Where a servo motor's power cable enters its plastic hood, water and oil must stay out. The hood is lowered over the cable, so its opening is an arch, closed below by a flat rubber pad. Datum: top of the pad at the hood's front edge, on the cable's centre plane.

- Cable: 6.6 mm round, soft jacket, centre 3.8 mm up.
- Arch: 4.1 mm radius round the cable's centre, with near-straight sides down to the pad.
- Hood wall: 1.25 mm thick, leaning back 3°; the ceiling inside is 8.05 mm up.
- Ribs inside begin 2.6 mm behind the front edge.
- Pull and twist on the cable are taken elsewhere.
- The seal must not slip out of the arch either way.
- 20,000 a year, wash-down with IP67 as the aim.

Nitrile resists oil and is soft enough to close on both cable and hood, so the grommet is pressed in it. Its outline follows the arch, with a flat foot that sits on the pad.

The neck has a 4.25 mm radius in the 4.1 mm arch, and the bore is 6.3 mm for a 6.6 mm cable. That squeezes the rubber by 0.15 mm on the cable and over the top of the arch.

A collar of 5 mm radius and 1 mm thickness stops it outside the wall, and a 0.8 mm lip holds it inside. The neck between them is 1.65 mm long, because the leaning wall reaches further back at the top than at the foot. The lip ends 2.45 mm behind the edge, just before the ribs. It grips at the sides only: it is cut off 7.9 mm up, to pass under the ceiling.

The part in FreeCAD (millimetres):

```python
"""Power grommet, drawn along the cable: y is up from the pad, and z runs forward from the hood's front edge."""

import math
import FreeCAD as App
import Part
from FreeCAD import Vector

HOOD_W = 19.5
HOOD_DRAFT = 3
HOOD_WALL = 1.25
CABLE_H, COLLAR_R, COLLAR_T = 3.8, 5, 1
ARCH_R, GROMMET_SQUEEZE, GROMMET_LIP = 4.1, 0.15, 0.8
POWER_D = 6.6


def lean(height, angle):
    """How far a face with that draft leans over that height."""
    return height * math.tan(math.radians(angle))


def arch(radius, z=0):
    """The grommet's outline: round over the cable, straight down to the pad."""
    left, right = Vector(-radius, 0, z), Vector(radius, 0, z)
    left_top, right_top = Vector(-radius, CABLE_H, z), Vector(radius, CABLE_H, z)
    outline = Part.Wire([
        Part.LineSegment(left, right).toShape(),
        Part.LineSegment(right, right_top).toShape(),
        Part.Arc(right_top, Vector(0, CABLE_H + radius, z), left_top).toShape(),
        Part.LineSegment(left_top, left).toShape(),
    ])
    return Part.Face(outline)


cable_d = POWER_D

lip = HOOD_WALL + lean(2 * CABLE_H, HOOD_DRAFT)
back = -lip - GROMMET_LIP

collar = arch(COLLAR_R).extrude(Vector(0, 0, COLLAR_T))
rim = [e for e in collar.Edges if e.CenterOfMass.z > COLLAR_T - 0.01 and e.CenterOfMass.y > 0.1]
collar = collar.makeFillet(COLLAR_T / 2, rim)

neck = arch(ARCH_R + GROMMET_SQUEEZE, -lip).extrude(Vector(0, 0, lip))

inner_lip = arch(COLLAR_R, back).extrude(Vector(0, 0, GROMMET_LIP))
inner_lip = inner_lip.common(
    Part.makeBox(HOOD_W, CABLE_H + ARCH_R, GROMMET_LIP, Vector(-HOOD_W / 2, 0, back))
)

hole = Part.makeCylinder(
    cable_d / 2 - GROMMET_SQUEEZE, COLLAR_T - back + 2, Vector(0, CABLE_H, back - 1)
)
grommet = collar.multiFuse([neck, inner_lip]).removeSplitter().cut(hole)

result = grommet
Part.show(result)
```
